Four posts hold the filter cover at a set height over the air plenum. Closing the cover squeezes the filter gaskets, so the posts work in tension.

From the plenum's top, z = 0:
- An M4 x 10 screw comes up through the 1.2 mm plenum sheet.
- The cover's underside rests at z 62. An M4 x 10 thumb screw comes down through its 1.2 mm sheet, and is undone at every filter change.
- The filter's flange passes 5.25 mm from the post's axis on one side; the cover's wall is 7.8 mm away on the other.

The gaskets cover 10,800 mm² and push back with up to 30 kPa, so each post carries about 80 N. Dry indoor air. We need 1,200 a year.

A length of 10 mm round bar does this job. The filter's flange allows a radius of 5.25, so 10 mm is the largest common bar that passes, with 0.25 to spare. It leaves 3 mm of wall round an M4 thread.

The bar is 6061, sawn, then faced to 62 mm. Facing matters more than the diameter: the cover lands on the four ends, so their length, not the user's grip on the thumb screws, decides how far the gaskets are squeezed.

Each end is tapped M4, 10 deep. The screws reach in 8.8 mm, so they clamp before they bottom, and more than two diameters of aluminium thread suit a screw that is undone often. At 80 N the load is small for M4. Both ends are alike, with 0.5 mm chamfers, so a post can't go in upside down.

The model, in build123d:

```python
"""Filter pillar."""

from build123d import *

PITCH = {3: 0.5, 4: 0.7, 5: 0.8, 6: 1, 10: 1}  # thread pitches; M10's is a fine one
PLENUM_Z = 351
HEPA_Z = 413
PILLAR_D = 10
UP = (0, 0, 1)
DOWN = (0, 0, -1)
CUT, ON_BASE = Mode.SUBTRACT, (Align.CENTER, Align.CENTER, Align.MIN)


def at(point, way=UP, along=None):
    """A place whose z points along way."""
    return Location(Plane(point, x_dir=along, z_dir=way))


def outline(corners):
    """A polygon; a third number rounds its corner."""
    with BuildSketch() as sketch:
        Polygon(*[c[:2] for c in corners], align=None)
        for c in corners:
            if len(c) > 2 and c[2]:
                fillet(sketch.vertices().sort_by_distance((*c[:2], 0))[0], c[2])
    return sketch.sketch


def rods(points, way, d, length, mode=Mode.ADD):
    with Locations(*[at(p, way) for p in points]):
        Cylinder(d / 2, length, align=ON_BASE, mode=mode)


def holes(points, way, d, depth):
    rods(points, way, d, depth, CUT)


def tapped(points, way, d, depth):
    """Blind threads; the tap drill goes three pitches further."""
    holes(points, way, d, depth)
    holes(points, way, round(d - PITCH[d], 1), depth + 3 * PITCH[d])


def turned(profile, mode=Mode.ADD):
    """Revolves (diameter, z) corners about z."""
    revolve(Plane.XZ * outline([(c[0] / 2, *c[1:]) for c in profile]), Axis.Z, mode=mode)


d = PILLAR_D
length = HEPA_Z - PLENUM_Z
screw = 4

with BuildPart() as pillar:
    turned([(0, 0), (d - 1, 0), (d, 0.5), (d, length - 0.5), (d - 1, length), (0, length)])
    tapped([(0, 0, 0)], UP, screw, 2.5 * screw)
    tapped([(0, 0, length)], DOWN, screw, 2.5 * screw)

result = pillar.part
```
